- Fixes the lower end of a fabric bellows that hides a robot's lift, so that the bellows can be taken off again.
- Bellows: 334 x 364 mm outside, with folds 20 mm deep all round, bonded along its end.
- Below it is a flat 8 mm plate with M4 threads at (±139, −135) and (±139, 65), measured in mm from the bellows' centre.
- The screws are reached from above, through the inside of the bellows.
- Guide bushes with 54 mm flanges stand inside at (±100, ±100) and must stay clear.
- Load: only the pull of the fabric as it opens.
- Indoors; its outer edge can be seen from above, through a narrow gap beside the cabinet's cover.
- One per robot, 100 a year.

The bellows needs a flat bonding face as wide as its folds, and the screws must lie where the folds don't cover them. So the frame has a 20 mm rim, 334 x 364 mm outside and 294 x 324 mm inside, with four round-ended ears pointing inward.

The ears are 14 mm wide and carry 4.5 mm holes. A 7.6 mm screw head at x 139 ends 4 mm inside the folds, so a key gets straight down to it. The ears reach in to x 132, and the bush flanges end at x 127.

It is cut in one piece by laser from 4 mm 5052-H32 sheet, with no bends. One closed ring keeps the bonded edge flat and in shape while the bellows is off the robot. Black powder coating suits the edge that shows.

The model, in CadQuery:

```python
"""Lower bellows frame."""

import math
import cadquery as cq

SIDES = (1, -1)
CLEAR = {3: 3.4, 4: 4.5, 5: 5.5, 6: 6.6, 8: 9}
BELLOWS_W = 334
BELLOWS_L = 364
FOLD_DEEP = 20
BELLOWS_FRAME_T = 4
BELLOWS_SCREWS, BELLOWS_EAR_R = [(s * 139, y) for s in SIDES for y in (-135, 65)], 7

screw_hole = CLEAR[4]

window = (
    cq.Workplane("XY")
    .rect(BELLOWS_W - 2 * FOLD_DEEP, BELLOWS_L - 2 * FOLD_DEEP)
    .extrude(BELLOWS_FRAME_T)
    .edges("|Z")
    .fillet(4)
)

ears = (
    cq.Workplane("XY")
    .pushPoints([(x + math.copysign(BELLOWS_EAR_R, x), y) for x, y in BELLOWS_SCREWS])
    .slot2D(4 * BELLOWS_EAR_R, 2 * BELLOWS_EAR_R)
    .extrude(BELLOWS_FRAME_T)
)

frame = (
    cq.Workplane("XY")
    .rect(BELLOWS_W, BELLOWS_L)
    .extrude(BELLOWS_FRAME_T)
    .edges("|Z")
    .fillet(4)
    .cut(window)
    .union(ears)
    .faces(">Z")
    .workplane(origin=(0, 0, BELLOWS_FRAME_T))
    .pushPoints(BELLOWS_SCREWS)
    .hole(screw_hole)
)

result = frame
```
